- 600 a year, for the back of a welding robot's base, in a dusty shop.
- Job: houses the cable sockets' rear ends and anchors the robot's harness, so that the turning robot can't twist the sockets' wires.
- Datum: the base's flat rear face; x from the centre line, z up from the robot's foot.
- Base: four M5 threads at x = ±76, z = 46 and 154, and an M5 earth thread at (0, 154).
- Harness: an M40 cable gland at (0, 76), pointing into the base.
- Ends: two flat side sheets, 2 mm thick, outer faces at x = ±95.
- Closing plate: 190 × 156 mm, from z = 22 to 178, on foam tape 110 mm behind the base. Its four M4 screws sit at x = ±70, z = 32.5 and 167.5, and it comes off for service.

One strip of 2 mm DC01 makes the back, top and bottom. Four right-angle bends with a 2 mm inside radius wrap it round, and the side sheets are welded onto the open ends.

The last bends turn 18 mm lips inward at the mouth. They give the foam tape a face to press on and carry the plate's screws. A 2 mm sheet would hold under three turns of an M4 thread, so the lips get clinch nuts. These sit 10.5 mm from the outer edge, with their bodies clear of the bend.

The back has 5.5 mm holes for the base and earth screws, and a 40.5 mm hole for the gland, whose nut clamps the sheet. All screws are driven from the open mouth. Coating waits until the sides are welded on, and a 15 mm masking disc then keeps the steel bare round the earth hole, on the inside. The earth lug is clamped there, and on paint it could leave the box unearthed, with the motors' 230 V wires inside. The lug's ring is under 10 mm wide, so all of it lies on steel. The rim that stays bare round it would rust, and is greased once the earth screw is tight. The model is the folded strip alone: the side sheets are drawn as parts of their own.

The part in CadQuery (millimetres):

```python
"""Connector box. Back, top and bottom; the two sides are welded on all round.

y runs rearward from the robot's upright turning axis, so the base's rear face lies at y = 196.
"""

import cadquery as cq

CLEARANCE = {3: 3.4, 4: 4.5, 5: 5.5, 6: 6.6, 8: 9, 10: 11, 12: 13.5, 14: 15.5}
CLINCH = {3: (4.2, 6.3, 1.5), 4: (5.4, 7.9, 2), 5: (6.4, 8.7, 2)}  # self-clinching nuts: hole, body, height

HARNESS_GLAND = 40
BASE_BACK = 196
# Hole positions are (x, z)
BOX_BOLTS = [(x, z) for x in (-76, 76) for z in (46, 154)]
BASE_EARTH = (0, 154)  # masked 15 wide on the inside when the box is coated, so that the lug earths it
BOX_HALF, BOX_LOW, BOX_HIGH, BOX_END = 95, 22, 178, 308
BOX_T, BOX_R, BOX_LIP = 2, 2, 14
BOX_MOUTH = BOX_END - 2
BOX_GLAND = (0, 76)  # it grips the harness, so that J1 can't twist the sockets' wires
PLATE_BOLTS = [(x, z) for x in (-70, 70) for z in (BOX_LOW + 10.5, BOX_HIGH - 10.5)]

bend = BOX_T + BOX_R
x, low, high = BOX_HALF - BOX_T, BOX_LOW + bend, BOX_HIGH - bend
deep, tall = BOX_MOUTH - BASE_BACK, BOX_HIGH - BOX_LOW
middle = (0, (BASE_BACK + BOX_MOUTH) / 2, (BOX_LOW + BOX_HIGH) / 2)

# The bent sheet: back, top and bottom, with a lip along each mouth edge
inside = (
    cq.Workplane("XY", origin=middle)
    .box(2 * x, deep - 2 * BOX_T, tall - 2 * BOX_T)
    .edges("|X")
    .fillet(BOX_R)
)
mouth = cq.Workplane("XY", origin=(0, BOX_MOUTH, middle[2])).box(
    2 * x, 2 * bend, high - low - 2 * BOX_LIP
)
box = (
    cq.Workplane("XY", origin=middle)
    .box(2 * x, deep, tall)
    .edges("|X")
    .fillet(bend)
    .cut(inside)
    .cut(mouth)
)

# Box and earth screws, and the gland, through the back
back = cq.Workplane("XZ", origin=(0, BASE_BACK + BOX_T, 0))
screws = back.pushPoints([*BOX_BOLTS, BASE_EARTH]).circle(CLEARANCE[5] / 2).extrude(BOX_T)
gland = back.pushPoints([BOX_GLAND]).circle((HARNESS_GLAND + 0.5) / 2).extrude(BOX_T)

# Self-clinching nuts for the plate screws, in the lips
nuts = (
    cq.Workplane("XZ", origin=(0, BOX_MOUTH, 0))
    .pushPoints(PLATE_BOLTS)
    .circle(CLINCH[4][0] / 2)
    .extrude(BOX_T)
)

result = box.cut(screws).cut(gland).cut(nuts)
```
